Two batteries stand back to back in an open well at the tail of a service robot, and something has to hold them down. It also carries their fuse holder and their socket. Datum: the middle of the pair, at the level of the flange beside the well.

- The pair measures 181 mm along x and 154 mm along y. Its top is 77 mm up.
- Fixing points for M6 are at x ±113, y 0.
- Terminals stand at x ±78, y ±64.5, and must stay free.
- Foam pads, 5 mm thick, go between this part and the battery tops, squeezed to 4 mm.
- The fuse holder has two M3 holes at x 15.5 and 44.5, y 0. The socket has two at x −36, y ±14.5.

If the robot falls over, the batteries' 112 N pull on it. It comes off at every battery change. Quantity: 300 a year.

A hat-shaped strap over the middle presses both batteries at once and leaves all four terminals open. It is laser-cut from 2 mm DC01 steel, folded and zinc plated.

The top's underside is 81 mm up, which gives the pads their 4 mm over a 77 mm battery. The legs stand 92 mm out, 1.5 mm clear of the cases. The feet reach to 124 mm and have 6.6 mm holes for the M6 screws.

The strap is 40 mm wide. With pads at x ±70 and 56 N on each, the top bends with 56 × 22 = 1.2 N m. At the socket's two holes 34 mm of width is left, and the stress is 54 MPa. Those holes and the fuse holder's are tapped M3 in the sheet, so both fittings are screwed on from above and lift away with the strap.

The model, in build123d:

```python
"""Battery strap. Its two pads press both batteries down in the tray; it carries their fuse and their socket."""

from build123d import *

Z = Vector(0, 0, 1)
CLEAR = {3: 3.4, 4: 4.5, 5: 5.5, 6: 6.6, 8: 9, 10: 10.5}  # clearance holes
BASE_T = 6
BASE_Z = 120
BASE_TOP = BASE_Z + BASE_T
DECK_T = 2
BATTERY, BATTERY_Y, BATTERY_Z, BATTERY_PLAY = (181, 77, 167), 161, 38, 1.5
WELL_SCREW_X = 113
STRAP_W = 40
STRAP_END = 11
PAD_SQUEEZED = 4
LINK_FUSE_X = 30
BATTERY_SOCKET_X = -36
CASE_PITCH = 29


def bent(points, thickness, plane=Plane.XZ, radius=None):
    """The section of a folded sheet that lies to the left of a line through the points."""
    path, radius = [Vector(p) for p in points], radius or thickness
    lefts = [Z.cross((b - a).normalized()) for a, b in zip(path, path[1:])]
    other = [p + (m + n) * (thickness / (1 + m.dot(n))) for p, m, n in zip(path, lefts[:1] + lefts, lefts + lefts[-1:])]
    outside = [m.cross(n).Z > 0 for m, n in zip(lefts, lefts[1:])]
    with BuildSketch(plane) as section:
        with BuildLine():
            FilletPolyline(*path, radius=[radius + thickness * o for o in outside])
            FilletPolyline(*other, radius=[radius + thickness * (not o) for o in outside])
            Line(path[0], other[0])
            Line(path[-1], other[-1])
        make_face()
    return section.sketch


STRAP_SCREWS = [(s * WELL_SCREW_X, BATTERY_Y) for s in (1, -1)]
WELL_X = BATTERY[0] / 2 + BATTERY_PLAY + DECK_T
STRAP_HALF = WELL_SCREW_X + STRAP_END
STRAP_Z = BASE_TOP + DECK_T
STRAP_H = BATTERY_Z + BATTERY[2] + PAD_SQUEEZED - STRAP_Z
LINK_FUSE_PLACE, SOCKET_PLACE = Location((LINK_FUSE_X, 0, STRAP_H + DECK_T), (0, 0, 90)), Pos(BATTERY_SOCKET_X, 0, STRAP_H + DECK_T)
CASE_HOLES = [(0, s * CASE_PITCH / 2) for s in (1, -1)]
STRAP_TAPS = [place * Pos(*p) for place in (LINK_FUSE_PLACE, SOCKET_PLACE) for p in CASE_HOLES]

leg = WELL_X - DECK_T
with BuildPart() as strap:
    extrude(bent([(-STRAP_HALF, 0), (-leg, 0), (-leg, STRAP_H), (leg, STRAP_H), (leg, 0), (STRAP_HALF, 0)], DECK_T), STRAP_W / 2, both=True)
    with Locations(*((x, 0) for x, _ in STRAP_SCREWS)):
        Cylinder(CLEAR[6] / 2, 4 * DECK_T, mode=Mode.SUBTRACT)
    with Locations(*STRAP_TAPS):
        Cylinder(1.5, 4 * DECK_T, mode=Mode.SUBTRACT)

result = strap.part
```
